- Job: lies on the floor side of a free-standing frame, spreads one leg's load to two levelling feet and keeps the frame from tipping.
- Leg: flat bar, 100 mm wide along the foot and 16 mm thick. Its lower end is 58 mm above the floor and has two M8 threads, 20 mm deep, 30 mm each side of the leg's middle.
- Levelling feet: 330 mm each side of the same middle. Each has a pad 12 mm high and an M10 stud that reaches 52 mm above the floor, and needs a lock nut 8.4 mm high.
- The feet must allow for a floor that is 10 mm uneven.
- Load: at the point of tipping one levelling foot carries up to 145 N.
- Indoors, with wet paint and damp cloths.
- Two a year.

The bar is a cantilever from the leg to a levelling foot. I saw it from 25 x 25 mm aluminium 6061-T6, 700 mm long, and anodise it black against paint and water.

The weakest section is at an M8 hole, 300 mm from the foot, where 16 x 23 mm of metal is left: 145 × 300 / 1,411 mm³ = 31 MPa, which is low for this alloy.

The leg stands in a housing 2 mm deep. It is 101 mm wide, because the leg keeps its stock width and needs room for tolerance and coating. Two 9 mm holes let M8 screws come up from below.

The M10 holes are tapped right through. With the underside 35 mm above the floor, 17 mm of stud is engaged, and 14.6 mm is free between pad and lock nut for levelling.

The part in build123d (millimetres):

```python
"""Foot bar, along y. Origin: middle of its underside, 35 mm above the floor."""

from build123d import *

PZ = (0, 0, 1)
SIDES = (-1, 1)
CLEARANCE = {3: 3.4, 4: 4.5, 5: 5.5, 6: 6.6, 8: 9}
STOCK_ROOM = {20: 0.3, 40: 0.6, 100: 1}  # added to a notch for bar that keeps its stock width: tolerance of EN 754 and EN 755, and the coats
LEG_W = 100
FOOT_L = 700
FOOT_W = 25
FOOT_T = 25
FOOT_Y = 330
FOOT_BOLT_Y = 30
GROOVE = 2  # depth to which the leg is housed
UP, DOWN = (Align.CENTER, Align.CENTER, Align.MIN), (Align.CENTER, Align.CENTER, Align.MAX)


def block(xs, ys, zs, mode=Mode.ADD):
    with Locations((min(xs), min(ys), min(zs))):
        Box(abs(xs[1] - xs[0]), abs(ys[1] - ys[0]), abs(zs[1] - zs[0]), align=Align.MIN, mode=mode)


def about(size, middle=0):
    return middle - size / 2, middle + size / 2


def housing_for(width, middle=0):
    """The span of a notch that takes bar at its stock width."""
    return about(width + STOCK_ROOM[width], middle)


def mouths(places, out):
    """Places on a face that looks along out."""
    return Locations(*[Plane(place, z_dir=out) for place in places])


def drilled(places, out, d, depth):
    with mouths(places, out):
        Cylinder(d / 2, depth, align=DOWN, mode=Mode.SUBTRACT)


with BuildPart() as bar:
    Box(FOOT_W, FOOT_L, FOOT_T, align=UP)
    block(about(FOOT_W), housing_for(LEG_W), (FOOT_T - GROOVE, FOOT_T), Mode.SUBTRACT)
    drilled([(0, s * FOOT_BOLT_Y, FOOT_T) for s in SIDES], PZ, CLEARANCE[8], FOOT_T)
    drilled([(0, s * FOOT_Y, FOOT_T) for s in SIDES], PZ, 10, FOOT_T)

result = bar.part
```
